Each of the 50 divisions on a micropipette's setting wheel must be felt and held, at roughly 10 N·mm to start from one to the next, by a part that still works after repeated steam at 121 °C. The wheel has a ring of 50 round crests, 0.2 mm in radius and centred 6.3 mm from its axis, in a space 1.2 mm high under a fixed ceiling; the side walls are 9.1 mm from the axis, and two 3.4 mm posts stand 8.3 mm behind it and 6 mm to either side. For holding the part there are a 1.2 mm pin 9.6 mm behind the axis and a channel 4.44 mm wide from 8.3 to 12.8 mm behind it; the yearly need is 20,000.

A flat PEEK moulding, 0.9 mm thick, leaves 0.15 mm above and below in the 1.2 mm space. PEEK is chosen because the arms stay bent through every steam cycle.

Two arms reach round the ring from a tail at the back and end in round noses on opposite sides. Their side forces on the wheel cancel, and with 50 crests both noses drop in together. The tail is 4.4 mm wide, so the channel keeps it from turning, and the pin passes through a 1.26 mm hole.

The noses, 0.4 mm in radius, are drawn free and stand 0.3 mm too far in. The arms are 1.2 mm wide on a 7.7 mm radius, which gives about 2 N/mm, so each nose rests with 0.6 N. Leaving a notch takes 2 × 0.6 × 0.88 × 6.3 = 7 N·mm without friction, and about 12 with a friction of 0.3; this is to be tested. On a crest an arm is bent 0.46 mm and carries about 32 MPa, a third of PEEK's strength.

CAD program (build123d, mm):

```python
"""Click spring. Two arms reach round the click ring; their round noses are drawn free, into the teeth."""

from math import cos, radians, sin, sqrt
from build123d import *

TICKS = 50
AXLE_D = 1.2
AXLE_Y = 9.6
AXLE_HOLE = AXLE_D + 0.06
CLICK_R = 6.3
CREST_R = 0.2
NOSE_R = 0.4
CLICK_T = 0.9
CLICK_PRELOAD = 0.3
TAIL_W, TAIL_Y = 4.4, 12.8  # of the click spring


def polar(r, angle):
    return r * cos(radians(angle)), r * sin(radians(angle))


inner, outer = 7.1, 8.3
along, across = polar(CLICK_R, 180 / TICKS)
nose = along + sqrt((CREST_R + NOSE_R) ** 2 - across ** 2) - CLICK_PRELOAD
with BuildPart() as spring:
    with BuildSketch() as plan:
        Circle(outer)
        with Locations((0, -NOSE_R)):
            Rectangle(20, 10, align=(Align.CENTER, Align.MIN), mode=Mode.INTERSECT)
        Rectangle(TAIL_W, TAIL_Y, align=(Align.CENTER, Align.MIN))
        Circle(inner, mode=Mode.SUBTRACT)
        fillet(plan.vertices().filter_by(lambda v: v.Y > 1), 0.3)
        with PolarLocations(nose + 0.5, 2):
            SlotCenterToCenter(1, 2 * NOSE_R)
        with Locations((0, AXLE_Y)):
            Circle(AXLE_HOLE / 2, mode=Mode.SUBTRACT)
    extrude(amount=CLICK_T)

result = spring.part
```
